- Front wall of a small ABS water tank; it also holds the mist disc and its wick.
- Datum: the mist axis and the disc's front face; forward is positive. The axis dips 25°.
- The tank's open end lies at −3.7 mm, square to the axis. It is 33 mm wide, reaches 23.7 mm above the axis and 11.1 below, and has 1.4 mm walls. Behind it the tank's roof and floor run level, not along the axis; its back wall is upright, and the inside of that wall crosses the axis at −14.1 mm. The joint must hold water for good.
- The disc's silicone ring, 19 mm across, needs a flat seat at −2.3 mm.
- A clamp lands at +3 mm. Two 2.3 × 8 mm screws, 12.8 mm to each side, pass its 1.5 mm flange.
- Felt wick: 7 mm across, 5.5 long, touching the disc's back at −0.7. Its spring is 6.4 mm across and 4 mm long when fitted.
- The disc's leads leave to the lower right, 50° below level.
- 200,000 a year.

The joint comes first. ABS on ABS can be welded ultrasonically, which is quicker than glue and leaves nothing to cure. A lip all round finds the tank's inside, and a 0.35 mm ridge on the middle of the wall melts to make the seam.

The plate is 1.4 mm thick. On its front, a low wall of 19.3 mm bore centres the silicone ring, with a notch for the leads. Two bosses carry the clamp. Their pilots run deeper than the plate, so I add stubs behind and keep the holes blind; otherwise water would pass the seal through them.

Behind the plate stands a 7.4 mm cup for the wick. Its floor is at −10.2 mm, which is disc, wick and fitted spring added up. Slots at its top and bottom let the water in, and the mould's core forms them without a slide.

CAD program (build123d, mm):

```python
"""Tank front.

Heights run forward along the mist axis, from a point 9.2 mm ahead of the disc's front face; x points right and y down.
NOZZLE_AT and the TANK sizes are places in the whole toy, where x runs backward and z up.
"""

import math
from build123d import *

DRAFT = 1
BOSS_DRAFT = 0.6
PILOT_D = 1.85
BOSS_D = 4.8
THIN = 1.4
NOZZLE_AT = (-50, 0, 71)
NOZZLE_DIP = 25
NOZZLE = Plane(NOZZLE_AT, x_dir=(0, 1, 0), z_dir=(-math.cos(math.radians(NOZZLE_DIP)), 0, -math.sin(math.radians(NOZZLE_DIP))))
CLAMP_BACK, DISC_FACE, SEAL_SEAT = -6.2, -9.2, -11.5
DISC_T = 0.7
SEAL_D = 19
CLAMP_SCREW_R = 12.8
WICK_D, WICK_LENGTH, WICK_SPRING = 7, 5.5, (6.4, 0.35, 4, 7)  # the spring's diameter, wire, fitted and free length: it presses with 0.6 N
WICK_SEAT = DISC_FACE - DISC_T - WICK_LENGTH - WICK_SPRING[2]
LEAD_ANGLE = 50
WELD_RIDGE = 0.35  # the energy director's height
TANK_Z, TANK_TOP, TANK_BACK, TANK_HALF = 66.2, 98, -27.5, 16.6


def inset(outline, by):
    """The outline moved inward, its corners mitred; by may give each side its own distance."""
    sides = list(zip(outline, [*outline[1:], outline[0]]))
    turn = math.copysign(1, sum(a[0] * b[1] - b[0] * a[1] for a, b in sides))
    normals = [Vector(a[1] - b[1], b[0] - a[0]).normalized() * turn for a, b in sides]
    steps = by if isinstance(by, list) else [by] * len(sides)
    corners = []
    for k, (x, y) in enumerate(outline):
        m, n, a, b = normals[k - 1], normals[k], steps[k - 1], steps[k]
        sine = m.cross(n).Z
        corners.append((x + (a * n.Y - b * m.Y) / sine, y + (b * m.X - a * n.X) / sine) if abs(sine) > 1e-6 else (x + a * m.X, y + a * m.Y))
    return corners


def lean(height, angle=DRAFT):
    return abs(height) * math.tan(math.radians(angle))


def stroke(path, width):
    """The outline of a band along a line of points."""
    points = [Vector(p) for p in path]
    normals = [Vector(a.Y - b.Y, b.X - a.X).normalized() for a, b in zip(points, points[1:])]
    across = [(m + n) * (width / 2 / (1 + m.dot(n))) for m, n in zip([normals[0], *normals], [*normals, normals[-1]])]
    edge = [p + w for p, w in zip(points, across)] + [p - w for p, w in zip(points, across)][::-1]
    return [(p.X, p.Y) for p in edge]


def ring(outline, height, plane=Plane.XY):
    return [plane.from_local_coords((u, v, height)) for u, v in outline]


def skinned(*rings):
    """A flat-faced solid through rings of corners."""
    faces = [rings[0], rings[-1]]
    for low, high in zip(rings, rings[1:]):
        faces += [(low[k - 1], low[k], high[k], high[k - 1]) for k in range(len(low))]
    return Solid(Shell([Face(Wire.make_polygon(corners)) for corners in faces]))


def prism(outline, start, end, plane=Plane.XY, draft=DRAFT):
    """The outline extruded from one height to another, narrowing by the draft."""
    return skinned(ring(outline, start, plane), ring(inset(outline, lean(end - start, draft)), end, plane))


def pin(at, d, start, end, plane=Plane.XY, draft=BOSS_DRAFT):
    """A round boss or hole of diameter d at its start, narrowing by the draft."""
    seat = Plane(plane.from_local_coords((*at, start)), x_dir=plane.x_dir, z_dir=plane.z_dir * math.copysign(1, end - start))
    if not draft:
        return Solid.make_cylinder(d / 2, abs(end - start), seat)
    return Solid.make_cone(d / 2, d / 2 - lean(end - start, draft), abs(end - start), seat)


def cut(*tools):
    add(list(tools), mode=Mode.SUBTRACT)


def turned(profile, plane=Plane.XY):
    """A profile of (radius, height) revolved about the plane's normal."""
    return Solid.revolve(Face(Wire.make_polygon([plane.from_local_coords((r, 0, h)) for r, h in profile])), 360, Axis(plane.origin, plane.z_dir))


def polar(radius, angle, centre=(0, 0)):
    return centre[0] + radius * math.cos(math.radians(angle)), centre[1] + radius * math.sin(math.radians(angle))


def ray(centre, angle, start, end, width):
    """The outline of a bar that points away from a centre."""
    return stroke([polar(start, angle, centre), polar(end, angle, centre)], width)


def clamp_screws():
    return [(-CLAMP_SCREW_R, 0), (CLAMP_SCREW_R, 0)]


def tank_rim(by):
    """The tank's cut end on the back of its front plate, moved in from the outside of the wall."""
    back = NOZZLE.offset(SEAL_SEAT - THIN)
    corners = []
    for side, z, way in ((-1, TANK_TOP, -1), (1, TANK_TOP, -1), (1, TANK_Z, 1), (-1, TANK_Z, 1)):
        x = back.origin.X + (z - back.origin.Z) * back.y_dir.X / back.y_dir.Z
        step = by + lean(x - TANK_BACK + 25, BOSS_DRAFT)
        corners.append((side * (TANK_HALF - step), (z + way * step - back.origin.Z) / back.y_dir.Z))
    return corners


def weld_ridge():
    """The energy director: a ridge of 60 degrees all round, on the middle of the tank's wall."""
    back, path = SEAL_SEAT - THIN, tank_rim(THIN / 2)
    foot = lean(WELD_RIDGE + 0.1, 30)
    outside, inside = (skinned(ring(inset(path, side * (foot + 0.02)), back + 0.1), ring(inset(path, side * 0.02), back - WELD_RIDGE)) for side in (-1, 1))
    return outside.cut(inside)


def wick_slots():
    """They let the water into the wick's cup."""
    return [prism(ray((0, 0), angle, 2.3, WICK_D / 2 + 1.8, 2.4), SEAL_SEAT - THIN, WICK_SEAT - 2, draft=-DRAFT) for angle in (90, 270)]


back, cup, lip = SEAL_SEAT - THIN, WICK_D + 0.3, tank_rim(THIN + 0.1)
with BuildPart() as front:  # the disc's seat
    add(prism(tank_rim(0), back, SEAL_SEAT))
    # a lip all round locates it in the tank for welding
    add(skinned(ring(lip, back), ring(inset(lip, [lean(1.2, NOZZLE_DIP + 3), 0.15, 0.15, 0.15]), back - 1.2)).cut(prism(inset(lip, THIN), back, back - 2, draft=-3)))
    add(weld_ridge())
    add(turned([(SEAL_D / 2 + 0.15, SEAL_SEAT - 0.5), (SEAL_D / 2 + 1.4, SEAL_SEAT - 0.5), (SEAL_D / 2 + 1.3, DISC_FACE + 1), (SEAL_D / 2 + 0.25, DISC_FACE + 1)]))
    add([pin(at, BOSS_D, SEAL_SEAT - 0.5, CLAMP_BACK) for at in clamp_screws()])
    add([pin(at, 4, back + 0.5, back - 1.7) for at in clamp_screws()])  # the pilots stay blind, so no water passes the seal by
    add([prism(ray((0, 0), angle, SEAL_D / 2 + 0.6, CLAMP_SCREW_R, 4), SEAL_SEAT - 0.5, DISC_FACE + 0.8) for angle in (0, 180)])
    # a slotted cup guides the wick and seats its spring
    add(pin((0, 0), cup + 2.5, back + 0.5, WICK_SEAT - 1.2))
    cut(pin((0, 0), cup + 0.1, SEAL_SEAT, WICK_SEAT), *wick_slots())
    cut(*(pin(at, PILOT_D, CLAMP_BACK, back - 0.4, draft=0) for at in clamp_screws()))
    cut(prism(ray((0, 0), LEAD_ANGLE, SEAL_D / 2 - 1, SEAL_D, 3.4), DISC_FACE - 0.3, CLAMP_BACK, draft=-3))  # for the disc's leads

result = front.part
```
